- Top board of a jewelry box's lid. The full box is carried by a handle on it.
- Datum: panel centre, seen from below, front towards −y.
- Finished lid: 211 x 145 mm, including a 0.5 mm cover all round.
- Four rims, 4 mm thick, stand under the edges; they are 18 mm high, the rear one 17. Panel and the taller rims together are 20.5 mm high.
- Handle: 6 mm posts at (±61, 0), each riveted to a steel backer 24 x 24 x 0.8 mm with a rivet head 0.6 mm high.
- A 198 x 132 mm mirror is bonded flat underneath, over the backers.
- A stay ribbon, 9 x 0.3 mm, is glued under the mirror at y = −14, from x = 76.5 out to the side rim.
- Load: 45 N up on the handle, held by the lid's front and rear edges.
- 30,000 a year.

Everything under this panel has to vanish beneath a flat mirror. I rout it from 4 mm MDF, 210 x 144, with every recess on the underside, so one setting does it all.

The backers lie in pockets 26 mm square and 1.6 deep: 0.8 of steel, 0.6 of rivet head and 0.2 to spare. The ribbon gets a bed 12 wide and 0.5 deep, which leaves room for glue. The holes are 6.2 for the 6 mm posts.

A rebate 4 wide and 1.5 deep runs all round. It locates the rims and gives their glue two faces.

For strength, half the 45 N acts 72 mm from the handle's line, which makes 1,620 N mm. Across that line about 150 mm of full thickness remains between the pockets and the rebates, so the stress is 1,620 / (150 x 4² / 6) = 4 MPa, before the rims help. MDF carries that easily.

CAD program (FreeCAD, mm):

```python
"""Lid panel."""

import FreeCAD as App
import Part
from FreeCAD import Vector

SKIN = 0.5
BOARD = 4
REBATE = 1.5
FIT = 0.2
CASE_W = 201
CASE_D = 145
CORE_W = CASE_W - 2 * SKIN
CORE_D = CASE_D - 2 * SKIN
LID_W = CORE_W + 2 * (BOARD + 2 * SKIN)
RIBBON_W = 9
RIBBON_LAP = 24
RIBBON_Y = -14
RIBBON_BED, RIBBON_BED_X = (RIBBON_LAP + 8, RIBBON_W + 3, 3.5), CASE_W / 2 - RIBBON_LAP / 2 + 2  # under the mirror
HANDLE_HOLES = [(-61, 0), (61, 0)]
FITTING_POST = 6
BACKER_DEPTH = 1.6
HANDLE_RECESS = (26, 26, 3.5)
FITTING_HOLE = FITTING_POST + FIT


def centred_box(width, height, thickness, x=0, y=0, z=0):
    return Part.makeBox(width, height, thickness, Vector(x - width / 2, y - height / 2, z))


def recess(point, size, depth):
    width, height, radius = size
    x, y = point
    box = centred_box(width, height, depth, x, y, BOARD - depth)
    upright = [e for e in box.Edges if abs(e.Vertexes[0].Z - e.Vertexes[1].Z) > depth / 2]
    return box.makeFillet(radius, upright)


inner = centred_box(LID_W - 2 * BOARD, CORE_D - 2 * BOARD, BOARD)  # inside the rebate for the rims

cutters = [recess(point, HANDLE_RECESS, BACKER_DEPTH) for point in HANDLE_HOLES]
cutters.append(recess((RIBBON_BED_X, RIBBON_Y), RIBBON_BED, SKIN))

result = centred_box(LID_W, CORE_D, BOARD - REBATE).fuse(inner).removeSplitter()
for cutter in cutters:
    result = result.cut(cutter)
for x, y in HANDLE_HOLES:
    result = result.cut(Part.makeCylinder(FITTING_HOLE / 2, BOARD, Vector(x, y, 0)))
result = result.removeSplitter()

Part.show(result)
```
